- Protects cables that cross a steel deck between a control cabinet and the edge of a pocket.
- Datum: the cabinet wall's outer face, on the cables' centre line, at deck level.
- The pocket's edge is at 276.3 mm. The wall is 2 mm thick and has an opening 92 mm wide and 23 mm high.
- The deck has M5 tapped holes at 26.3 and 206.3 mm on the centre line, free of cables.
- Cables are up to 9 mm thick. They lie side by side within 38.5 mm of the centre line, their tops up to 13.5 mm above the deck.
- They are laid first, and must come out again without being unplugged.
- People may knock it or lean on it. 180 a year, indoors.

Since the cables are laid first, the duct is a cover: a channel with its open side on the deck. Undo two screws, slide it a few millimetres out of the wall, and it lifts off with every plug still in place.

It is folded from 2 mm DC01, 90 mm wide and 22 mm high, which passes the wall's opening with 1 mm at each side and on top. Inside are 86 × 20 mm, so the outermost cable has more than 4 mm to the side and the tallest 6.5 mm above it.

The length is 280.3 mm. That reaches the pocket's edge and goes 4 mm in from the wall's outer face, past its cut edge, so the cables don't rub on it.

Two 5.5 mm holes in the back match the deck's threads. The underside there is 20 mm above the deck, so a standard 20 mm sleeve under each screw takes the clamping force and the channel isn't bent down. Laser cutting and two folds make the whole piece.

The part in build123d (millimetres):

```python
"""Cable duct.

The origin is the middle of its inner end, at deck level, 4 mm inside the cabinet wall's outer face; X runs toward the pocket.
POCKET_IN, DUCT_SCREWS, CAB_NEAR and DUCT_IN are distances from the centre of the cabinet.
"""

from math import sqrt
from build123d import *

POCKET_IN = 565
CAB_SHORT = 300
CAB_LONG = 400
SHEET_T = 2
DUCT_W, DUCT_H, DUCT_SCREWS = 90, 22, (315, 495)
M5_CLEAR = 5.5
CAB_NEAR = (2 * CAB_SHORT + CAB_LONG) / sqrt(12)
DUCT_IN = CAB_NEAR - 2 * SHEET_T


def folded(points, t):
    """The section of sheet that is folded along a middle line, with an inner radius of one thickness."""
    with BuildSketch() as section:
        with BuildLine():
            FilletPolyline(*points, radius=1.5 * t)
        trace(line_width=t)
    return section.sketch


y, z = (DUCT_W - SHEET_T) / 2, DUCT_H - SHEET_T / 2
with BuildPart() as piece:
    extrude(Plane.YZ * folded([(-y, 0), (-y, z), (y, z), (y, 0)], SHEET_T), POCKET_IN - DUCT_IN, dir=(1, 0, 0))
    with Locations(*[(r - DUCT_IN, 0, DUCT_H) for r in DUCT_SCREWS]):
        Cylinder(M5_CLEAR / 2, 4 * SHEET_T, mode=Mode.SUBTRACT)

result = piece.part
```
